A steel crankshaft with a 1.97 mm journal turns at 750 rpm in a frame plate only 1.21 mm thick, and needs a bearing there. The plate has a reamed 3.0 mm hole. Along the shaft from the plate's mid-plane, a gear's face stands 0.85 mm to the right and a crank's face 4.3 mm to the left. Crank pins about 8 mm out on both sides load the shaft with up to 4.2 N, and play in the bearing may let a pin droop by no more than 0.1 mm. It runs greased, indoors; thirty are needed a year.

The plate alone is too short a bearing. With 0.03 mm of play over 1.21 mm, a pin 8 mm out would droop by 0.2 mm. So the bush uses nearly all the room between gear and crank: 5 mm, from 0.8 mm right to 4.2 mm left. The tilt is then 0.03/5, which gives 0.06 mm at the farther pin, 9.7 mm from the bush's middle.

It is turned from phosphor bronze, which runs well against a steel journal. Bore, seat and flange are cut in one chucking, so they share an axis. The 3.02 mm seat presses into the plate behind a 0.15 mm lead-in chamfer, and a 3.6 mm flange stops against the plate's left face and squares the bush to it. Beyond the flange the outside tapers to 3.0 mm, leaving a 0.5 mm wall. The 2.0 mm bore is reamed again after pressing, which removes any closing-in.

The part in CadQuery (millimetres):

```python
"""Bush, standing on end: z = 0 is the plate's mid-plane, and +z points to the left."""

import cadquery as cq

LIGHT_PRESS = 0.02  # on the diameter, light for a thin wall
CHAMFER = 0.15
SPINE_T = 1.21
SPINE_X = SPINE_T / 2
SHAFT_D = 2
BUSH_D, BUSH_FLANGE_D, BUSH_FLANGE_L, BUSH_TAPER_L = 3, 3.6, 0.6, 0.8
BUSH_X = (-0.8, 4.2)
BUSH_SEAT_D = BUSH_D + LIGHT_PRESS
BUSH_PROFILE = [(BUSH_SEAT_D - 2 * CHAMFER, BUSH_X[0]), (BUSH_SEAT_D, BUSH_X[0] + CHAMFER), (BUSH_SEAT_D, SPINE_X), (BUSH_FLANGE_D, SPINE_X),
                (BUSH_FLANGE_D, SPINE_X + BUSH_FLANGE_L), (BUSH_D, SPINE_X + BUSH_FLANGE_L + BUSH_TAPER_L), (BUSH_D, BUSH_X[1])]
profile = BUSH_PROFILE
bore = SHAFT_D

result = (
    cq.Workplane("XZ")
    .polyline([(bore / 2, profile[0][1]), *[(d / 2, z) for d, z in profile], (bore / 2, profile[-1][1])])
    .close()
    .revolve(360, (0, 0, 0), (0, 1, 0))
)
```
